The case covers a 500 V rectifier, holds its terminal nuts and contains poured gel. Datum: centre of the heat sink face.

- Plate: 72 x 40 mm, top at z = 3; its ends, the ears, narrow from 40 mm at x = ±28.9 to 15.5 mm at x = ±36; 2.5 mm holes at (28.75, 10) and (-28.75, -10).
- Mounting screws at (±30, 0), with 10 mm washers, reached from above.
- Inside: 41 x 35 mm tile; gel to z = 11.
- M5 nuts, 8 mm across flats, 4.7 mm high, at (±20, 11) and (±11.5, -11); 5 N·m. Screw tips reach z = 20.3.
- Straight 10 x 1 mm tabs rise at the nuts' x and y = ±17.6, later folded inward with undersides at z = 28.3. Shoulders at z = 21.1 need a stop.
- The front uprights stand 6 mm apart above the gel.
- Keep a third terminal place at (0, 11); fill gel there.
- 100 N outward on each tab.
- Flame class V-0; lengthen surface paths between tabs.
- 100,000 a year.

Glass-filled PBT of class V-0 insulates, takes the nut torque and moulds well at this volume. Every pocket lies along the draw, so two mould halves are enough.

The hood is 57.5 x 42 mm at its foot, with 2 to 2.5 mm walls. Open recesses 11 mm wide clear the washers. Hexagonal pockets of 8.2 mm hold the nuts, and blind wells to z = 18.5 clear the screw tips. Funnels lead the straight tabs into the slits, whose blocks end at z = 21.2, just above the shoulders.

Grooves 2 mm wide and 2.5 mm deep separate the terminal places. A 1.2 mm barrier between the front uprights dips 2 mm into the gel. The third place holds a 6 mm filling hole with a ledge for a cap.

A 0.5 mm step in the rim and skirts outside the plate's long edges take adhesive. Two 2.2 mm pegs locate the case. The skirts stop 0.5 mm above the heat sink.

CAD program (build123d, mm):

```python
"""Case."""

from functools import cache
from math import radians, tan
from build123d import *

plate_l, plate_w, plate_t = 72, 40, 3
ear_w = 15.5
ear_angle = 30
plate_r = 1.5
m5_hole = 5.5
peg_y = 10
case_l, case_w, case_top = 57.5, 42, 28
end_draft, side_draft, draft_angle = 5, 1.5, 1
corner_r, edge_r, blend_r = 2, 1, 0.4
wall, rib, boss_wall, inner_r = 2, 1.4, 1.8, 0.9
room_w, room_draft = 37, 0.5  # the long walls thicken downward and overlap the plate by 1.5
recess_x, recess_w = 29, 11  # clears an ISO 7089 M5 washer
lip_w, lip_h = 1.3, 0.8
skirt_z, glue_gap = 0.5, 0.2  # the skirts stop short of the heat sink
glue_t, dam_w = 0.5, 0.8  # glue step in the rim; the dam outside it lies on the ears and sets the bond line
peg_d, peg_h, peg_tip = 2.2, 2, 0.4
rebate_l, rebate_h, rebate_d = 42, 0.6, 0.2
groove_w, groove_d, groove_draft = 2, 2.5, 3
slit_l, slit_w = 11, 1.7
throat_l, throat_play = 10.8, 0.2  # under the slit's mouth; centres the eye on its nut
guide_l, guide_y = 16, 15  # block round each slit, under which the terminal's shoulder bears
funnel_w, funnel_h, flare_w, flare_h = 1.3, 2, 0.4, 2.5  # lead-ins for the straight tabs, in guide and rim
barrier_t, barrier_dip = 1.2, 2  # between the plus and minus uprights, down into the gel
mark_d, dimple_dia, dimple_y = 0.3, 2.4, 4
pocket_af, pocket_r, pocket_d, well_d = 8.2, 0.5, 4.8, 9.5
fill_dia = 6
cap_t = 1.5
ac_pitch, dc_pitch, row_y = 40, 23, 11
tab_t = 1
upright_y = 6.6
gel_top = 11  # its whole top lies free under air, and rises 0.7 in 100 K
ceiling = case_top - wall
boss_z = ceiling - pocket_d  # underside of the nut bosses and guides
cap_z = case_top - mark_d - cap_t
screws = [(-ac_pitch / 2, row_y), (ac_pitch / 2, row_y), (-dc_pitch / 2, -row_y), (dc_pitch / 2, -row_y)]
slits = [(x, y + upright_y * y / row_y) for x, y in screws]
pegs = [(side * case_l / 2, side * peg_y) for side in (1, -1)]


def slope(angle):
    return tan(radians(angle))


def rounded(corners):
    """A face from corners (x, y, radius)."""
    with BuildSketch() as face:
        Polygon(*[c[:2] for c in corners], align=None)
        for x, y, r in corners:
            if r:
                fillet(face.vertices().sort_by_distance((x, y, 0))[0], r)
    return face.sketch


def hexagon(across_flats, rotation=0):
    with BuildSketch() as face:
        RegularPolygon(across_flats / 2, 6, major_radius=False, rotation=rotation)
        fillet(face.vertices(), pocket_r)
    return face.sketch


def plate_corners():
    shoulder = plate_l / 2 - (plate_w - ear_w) / 2 * slope(ear_angle)
    end = [(shoulder, -plate_w / 2), (plate_l / 2, -ear_w / 2), (plate_l / 2, ear_w / 2), (shoulder, plate_w / 2)]
    return [(side * x, side * y, plate_r) for side in (1, -1) for x, y in end]


def hood(inset, width, side_angle, radius):
    """The drafted block with a screw recess in each end, inset from the case's outside."""
    height = case_top - inset - plate_t
    with BuildPart() as block:
        with Locations((0, 0, plate_t + height / 2)):
            Box(case_l - 2 * inset, width, height)
        for axis, angle in ((Axis.X, end_draft), (Axis.Y, side_angle)):
            sides = block.faces().sort_by(axis)
            draft([sides[0], sides[-1]], Plane.XY.offset(plate_t), angle)
        with PolarLocations(recess_x, 2):
            add(recess(inset), mode=Mode.SUBTRACT)
        uprights = block.edges().filter_by(lambda e: abs(e.tangent_at().Z) > 0.9)
        fillet(uprights.sort_by(lambda e: abs(e.center().X))[-8:], radius)
    return block.part


def recess(inset):
    with BuildPart() as cut:
        with BuildSketch(Plane.XY.offset(plate_t)):
            with Locations((recess_w / 2, 0)):
                SlotCenterToCenter(recess_w, recess_w + 2 * inset)
        extrude(amount=case_top)
        draft(cut.faces().filter_by(Plane.XY, reverse=True), Plane.XY.offset(plate_t), -draft_angle)
    return cut.part


def grooves(inset):
    """Creepage grooves: one between the rows, one between the DC pads, two between the rear pads."""
    floor, half = case_top - groove_d - inset, groove_w / 2 + inset
    with BuildPart() as cut:
        with BuildSketch(Plane.XY.offset(case_top)):
            Rectangle(2 * case_l, 2 * half)
            with Locations((0, -case_w / 2), (-ac_pitch / 4, case_w / 2), (ac_pitch / 4, case_w / 2)):
                Rectangle(2 * half, case_w)
        extrude(amount=floor - case_top)
        draft(cut.faces().filter_by(Plane.XY, reverse=True), Plane.XY.offset(case_top), -groove_draft)
        fillet(cut.edges().group_by(Axis.Z)[0], blend_r + inset / 2)
    return cut.part


@cache
def case_outside():
    with BuildPart() as case:
        add(hood(0, case_w, side_draft, corner_r))
        fillet(case.edges().group_by(Axis.Z)[-1], edge_r)
        add(grooves(0), mode=Mode.SUBTRACT)
        fillet(case.edges(Select.NEW).filter_by_position(Axis.Z, case_top - edge_r / 2, case_top), blend_r)
        # Lips that lie on the ears
        with BuildSketch(Plane.XY.offset(plate_t)):
            add(rounded(plate_corners()))
            Rectangle(case_l + 2 * lip_w, case_w, mode=Mode.INTERSECT)
            with GridLocations(2 * recess_x + recess_w, 0, 2, 1):
                SlotCenterToCenter(recess_w, recess_w + 2 * lip_w, mode=Mode.SUBTRACT)
        extrude(amount=lip_h)
        # Nut pockets, each with a flat toward its slit, over blind wells for the screw tips
        with BuildSketch(Plane.XY.offset(case_top - pocket_d)):
            with Locations(*screws):
                add(hexagon(pocket_af))
        extrude(amount=pocket_d, taper=-draft_angle / 2, mode=Mode.SUBTRACT)
        with Locations(*[(x, y, case_top - (well_d + pocket_d) / 2) for x, y in screws]):
            Cone(m5_hole / 2, m5_hole / 2 + (well_d - pocket_d) * slope(draft_angle), well_d - pocket_d, mode=Mode.SUBTRACT)
        # Seat of the cap, in place of the unused third phase's pocket
        with BuildSketch(Plane.XY.offset(case_top)):
            with Locations((0, row_y)):
                add(hexagon(pocket_af, 30))
        extrude(amount=cap_z - case_top, mode=Mode.SUBTRACT)
        # Mouths of the slits, the blanked slit of the third phase, and a dimple
        with BuildSketch(Plane.XY.offset(case_top)):
            with Locations(*slits, (0, row_y + upright_y)):
                Rectangle(slit_l, slit_w)
            with Locations((0, dimple_y)):
                Circle(dimple_dia / 2)
        extrude(amount=-mark_d, mode=Mode.SUBTRACT)
    return case.part


def tab_way():
    """A rear tab's way up through the case: a flare in the rim, along the wall, through a funnel into the slit."""
    top, lean = case_top - mark_d, slope(room_draft)
    inner = row_y + upright_y - tab_t / 2 - throat_play
    wall_side = [(room_w / 2 - lean * (z - plate_t), z) for z in (plate_t + flare_h, top)]
    with BuildPart() as way:
        with BuildSketch(Plane.YZ):
            Polygon((room_w / 2 + flare_w, plate_t), *wall_side, (inner, top), (inner - lean * (top - boss_z), boss_z + funnel_h),
                    (inner - funnel_w, boss_z), (guide_y, plate_t), align=None)
        extrude(amount=throat_l / 2, both=True)
        draft(way.faces().filter_by(Axis.X), Plane.XY.offset(top), room_draft)
    return way.part


@cache
def case_room():
    """The hollow under the hood, round the groove ribs, bosses, guides and barrier."""
    with BuildPart() as room:
        add(hood(wall, room_w, room_draft, inner_r))
        fillet(room.edges().group_by(Axis.Z)[-1], blend_r)
        add(grooves(rib), mode=Mode.SUBTRACT)
        with BuildSketch(Plane.XY.offset(ceiling)):
            with Locations(*screws):
                RegularPolygon(pocket_af / 2 + boss_wall, 6, major_radius=False)
            with Locations(*[(x, y / row_y * (guide_y + pocket_af / 2)) for x, y in screws]):
                Rectangle(guide_l, pocket_af)
            with Locations(*[(side * (ac_pitch / 2 + pocket_af / 2 + boss_wall), row_y) for side in (1, -1)]):
                Rectangle(pocket_af, pocket_af + 2 * boss_wall)  # ties the rear bosses to the end walls
        extrude(amount=boss_z - ceiling, taper=draft_angle, mode=Mode.SUBTRACT)
        with Locations(*[(x, y, case_top - rib - (well_d + pocket_d) / 2) for x, y in screws]):
            Cone(m5_hole / 2 + rib, m5_hole / 2 + rib + (well_d - pocket_d) * slope(draft_angle), well_d - pocket_d, mode=Mode.SUBTRACT)
        with BuildSketch(Plane.XY.offset(gel_top - barrier_dip)):
            with Locations((0, -case_w / 2)):
                SlotOverall(case_w - 2 * row_y, barrier_t, rotation=90)
        extrude(amount=ceiling - gel_top + barrier_dip, taper=-room_draft, mode=Mode.SUBTRACT)
        # Ledge under the cap, and the fill hole
        with BuildSketch(Plane.XY.offset(ceiling)):
            with Locations((0, row_y)):
                RegularPolygon(pocket_af / 2 + rib, 6, major_radius=False, rotation=30)
        extrude(amount=cap_z - rib - ceiling, taper=draft_angle, mode=Mode.SUBTRACT)
        with Locations((0, row_y, cap_z - rib / 2)):
            Cylinder(fill_dia / 2, rib)
        with Locations(*[Location((x, 0, 0), (0, 0, 0 if y > 0 else 180)) for x, y in screws]):
            add(tab_way())
    return room.part


def glue_step():
    with BuildPart() as step:
        with BuildSketch(Plane.XY.offset(plate_t)):
            RectangleRounded(case_l - 2 * dam_w, plate_w + 2 * glue_gap, corner_r - dam_w)
            with GridLocations(2 * recess_x + recess_w, 0, 2, 1):
                SlotCenterToCenter(recess_w, recess_w + 2 * dam_w, mode=Mode.SUBTRACT)
        extrude(amount=glue_t)
    return step.part


@cache
def make_case():
    with BuildPart() as case:
        add(case_outside())
        add(case_room(), mode=Mode.SUBTRACT)
        add(glue_step(), mode=Mode.SUBTRACT)
        # Pegs that locate it lengthwise and bear its twist
        with BuildSketch(Plane.XY.offset(plate_t + glue_t)):
            with Locations(*pegs):
                Circle(peg_d / 2)
        extrude(amount=-glue_t - peg_h)
        chamfer(case.edges().group_by(Axis.Z)[0], peg_tip)
        # Skirts that are glued over the plate's long edges
        with BuildSketch(Plane.XY.offset(plate_t)):
            add(case_outside().faces().sort_by(Axis.Z)[0].moved(Pos(0, 0, -plate_t)))
            Rectangle(plate_l, plate_w + 2 * glue_gap, mode=Mode.SUBTRACT)
        extrude(amount=plate_t - skirt_z, dir=(0, 0, -1))
        with Locations((0, 0, skirt_z + rebate_h / 2)), GridLocations(0, case_w, 1, 2):
            Box(rebate_l, 2 * rebate_d, rebate_h, mode=Mode.SUBTRACT)
    return case.part


result = make_case()
```
